- Each camshaft has two of these, one in either wall of an oil-filled box. They hold its taper roller bearings and let a fitter shift the shaft sideways to remove play.
- Datum: shaft axis and the wall's outer face, depths inward.
- Wall: 75 H7 bore, 15 mm long, centred 1 mm below the shaft axis.
- Bearing cup: 52 mm outside, 7 to 20 mm deep.
- Preload ring: 11 mm long, pressing on the cup; M58 × 1.5 for 7.5 mm, then a 55.8 mm nose. It must lock at any angle.
- Clamp: a 6.35 mm brass rod presses from above, 8 mm deep.
- Adjustment: about 0.013 mm sideways, more after wear, from outside the box.
- Load: 1.3 kN radial; 0.55 kN outward, plus preload.
- Inside one of the walls, a lever sweeps from 19 mm deep, as close as 31 mm to the shaft axis.
- Oil stands up to the shaft axis and must not leak.
- Quantity: 600 a year.

A fitter can't move a bearing by hundredths of a millimetre directly, but can turn an eccentric. The bore therefore lies 1 mm off the outside's centre. Turning by 0.75° shifts the shaft 1 × sin 0.75° = 0.013 mm, and its height hardly changes. Four 4 mm holes in the face take a pin spanner.

The part is turned from C45. The outside comes first; then cup seat and thread are cut off centre in eccentric jaws.

An 81 mm collar behind the wall takes the outward thrust. It is 3 mm thick and stops 1 mm short of the lever. Only a 58 mm lip goes 2 mm further, within the 31 mm radius that the lever leaves free, so the seat holds 12 of the cup's 13 mm.

An O-ring groove beside the collar seals the wall. Another behind the thread seals on the ring's nose, wherever the ring is set. Both leave 1.6 mm for a 2 mm cord, a 20% squeeze. An M4 hole beside the thread takes a screw that wedges a brass pad against the ring.

CAD program (FreeCAD, mm):

```python
"""Cartridge. The bore is the z axis and y is up; z = 0 is the part's outer face, 4 mm outside the wall's. The outside lies off centre, so turning it shifts the shaft sideways."""

import math
import FreeCAD as App
import Part
from FreeCAD import Vector

COVER_T = 15
GLAND_W = 2.6
GLAND_DEPTH = 1.6
INPUT_BEARING = (25, 52, 16.25, 15, 13)  # taper roller 30205: bore, outside, width, cone width, cup width
CARTRIDGE_D, PROUD, ECCENTRIC = 75, 4, 1
COLLAR_D, COLLAR_T, CARTRIDGE_PLAY = 81, 3, 0.08
CARTRIDGE_L = PROUD + COVER_T + COLLAR_T
CARTRIDGE_CIRCLE, CARTRIDGE_HOLES_AT, SPANNER_D, SPANNER_DEPTH = 67, 53, 4, 5
RING_D = 58
THREAD_DEPTH = 8
RELIEF_D, NOSE_ROOM_D, CUP_SEAT_Z, CARTRIDGE_LIP = 59, 56.4, 12, 2
RING_LOCK_R = 32
RING_LOCK_AT = 114
RING_LOCK_THREAD = (4, 3.3, 6.5, 7.6)
PAD_HOLE_D = 3.1
PAD_Z = 6


def polar(r, angle):
    return Vector(r * math.cos(math.radians(angle)), r * math.sin(math.radians(angle)), 0)


def revolved(*points):
    """A round piece about the z axis, from the (diameter, z) corners of its half section."""
    corners = [Vector(d / 2, 0, z) for d, z in points]
    face = Part.Face(Part.makePolygon(corners + corners[:1]))
    return face.revolve(Vector(0, 0, 0), Vector(0, 0, 1), 360)


def point_length(d):
    return d / 2 / math.tan(math.radians(59))


def drilled(d, depth):
    """A blind hole along -z, with the drill's point."""
    return revolved((0, 0), (d, 0), (d, -depth), (0, -depth - point_length(d)))


def tapped(d, core, depth, drill_depth):
    thread = Part.makeCylinder(d / 2, depth, Vector(0, 0, -depth))
    return drilled(core, drill_depth).fuse(thread).removeSplitter()


d, seat, gland = CARTRIDGE_D - CARTRIDGE_PLAY, COLLAR_T - CARTRIDGE_L, CARTRIDGE_D - 2 * GLAND_DEPTH
centre = Vector(0, -ECCENTRIC, 0)
outside = revolved((0, 0), (d - 2, 0), (d, -1), (d, seat + GLAND_W), (gland, seat + GLAND_W), (gland, seat),
                   (COLLAR_D, seat), (COLLAR_D, -CARTRIDGE_L), (0, -CARTRIDGE_L)).translated(centre)
lip = Part.makeCylinder(RING_D / 2, CARTRIDGE_LIP, Vector(0, 0, -CARTRIDGE_L - CARTRIDGE_LIP))
cartridge = outside.fuse(lip).removeSplitter()

# M58 x 1.5 with its relief, room for the ring's nose, then the H7 seat of a 30205 cup
bore = revolved((0, 0), (RING_D + 0.6, 0), (RING_D, -0.3), (RING_D, -THREAD_DEPTH), (RELIEF_D, -THREAD_DEPTH),
                (RELIEF_D, -THREAD_DEPTH - GLAND_W), (NOSE_ROOM_D, -THREAD_DEPTH - GLAND_W),
                (NOSE_ROOM_D, -CUP_SEAT_Z), (INPUT_BEARING[1], -CUP_SEAT_Z),
                (INPUT_BEARING[1], -CARTRIDGE_L - CARTRIDGE_LIP), (0, -CARTRIDGE_L - CARTRIDGE_LIP))
cartridge = cartridge.cut(bore)

for i in range(4):
    at = centre + polar(CARTRIDGE_CIRCLE / 2, CARTRIDGE_HOLES_AT + 90 * i)
    cartridge = cartridge.cut(drilled(SPANNER_D, SPANNER_DEPTH).translated(at))

cartridge = cartridge.cut(tapped(*RING_LOCK_THREAD).translated(polar(RING_LOCK_R, RING_LOCK_AT)))
pad_hole = Part.makeCylinder(PAD_HOLE_D / 2, COLLAR_D, Vector(0, 0, -PAD_Z), polar(1, RING_LOCK_AT))
cartridge = cartridge.cut(pad_hole)

result = cartridge.removeSplitter()
Part.show(result)
```
